- Need: 6,000 a year, two counted for each gripper.
- Function: fixed to a robot's bracket, it guides the sprung tube that a soft gripper hangs from. Heights are from its lower face.
- Bracket: plate 3 to 7 mm thick with a 12.2 mm hole, clamped between two M12 × 1 nuts, each 4 mm thick.
- Tube: 6.94 mm across, slides and turns, greased.
- Upper stop, one of two: a head on the tube, 8.6 mm across and 1.5 mm thick, which must not stand proud; or a block with a 12 mm hexagon face that lands on the sleeve's upper end.
- Lower face: carries a spring, 10 mm outside, and is struck by a shoulder 8.2 mm across.
- Worst landing: 7.3 N on one finger tip, 50 mm off centre, before friction in the slide adds to it.
- Wiped daily.

Two nuts and the thickest plate take 15 mm, so the sleeve is 17 mm long and threaded M12 × 1 from end to end; the nuts can then sit anywhere. It is turned from brass and nickel plated.

The bore is reamed to 7 mm, which leaves 0.06 mm of play and makes the sleeve its own bearing. A recess in the upper end, 9 mm across and 1.5 mm deep, hides the tube's head. The same end leaves a flat rim for the block, so one sleeve serves both stops.

The recess and the broken edges leave 14.9 mm of guide. In the worst landing each end of the bore bears 7.3 × 50 / 14.9 = 24 N before friction, and the slide locks if friction exceeds 14.9 / (2 × 50) = 0.15. Greased it should run; dry it can stick. That is the price of a short sleeve.

The bore's edges are broken by 0.3 mm, which leaves a flat ring 0.3 mm wide for the 8.2 mm shoulder to land on.

The model, in OpenSCAD:

```openscad
// Guide sleeve. The stem tube's head stops on the floor of its recess, the twin block on the rim.

$fn = 96;

mount_d = 12;
lead_in = 0.3;
guide_d = 7;
head_h = 1.5;
recess_d = 9;
sleeve_l = 17;
sleeve_chamfer = 0.7;
eps = 0.01;

// Threaded M12 x 1 from end to end, for a bracket with a 12.2 hole.
module sleeve_blank() {
    r = mount_d / 2;
    rotate_extrude()
        polygon([
            [0, 0],
            [r - sleeve_chamfer, 0],
            [r, sleeve_chamfer],
            [r, sleeve_l - sleeve_chamfer],
            [r - sleeve_chamfer, sleeve_l],
            [0, sleeve_l]
        ]);
}

// Guide bore with a lead-in at both ends, and the head's recess above it.
module guide_bore() {
    r = guide_d / 2;
    floor_z = sleeve_l - head_h;
    rotate_extrude()
        polygon([
            [0, -eps],
            [r + lead_in + eps, -eps],
            [r, lead_in],
            [r, floor_z - lead_in],
            [r + lead_in, floor_z],
            [recess_d / 2, floor_z],
            [recess_d / 2, sleeve_l + eps],
            [0, sleeve_l + eps]
        ]);
}

difference() {
    sleeve_blank();
    guide_bore();
}
```
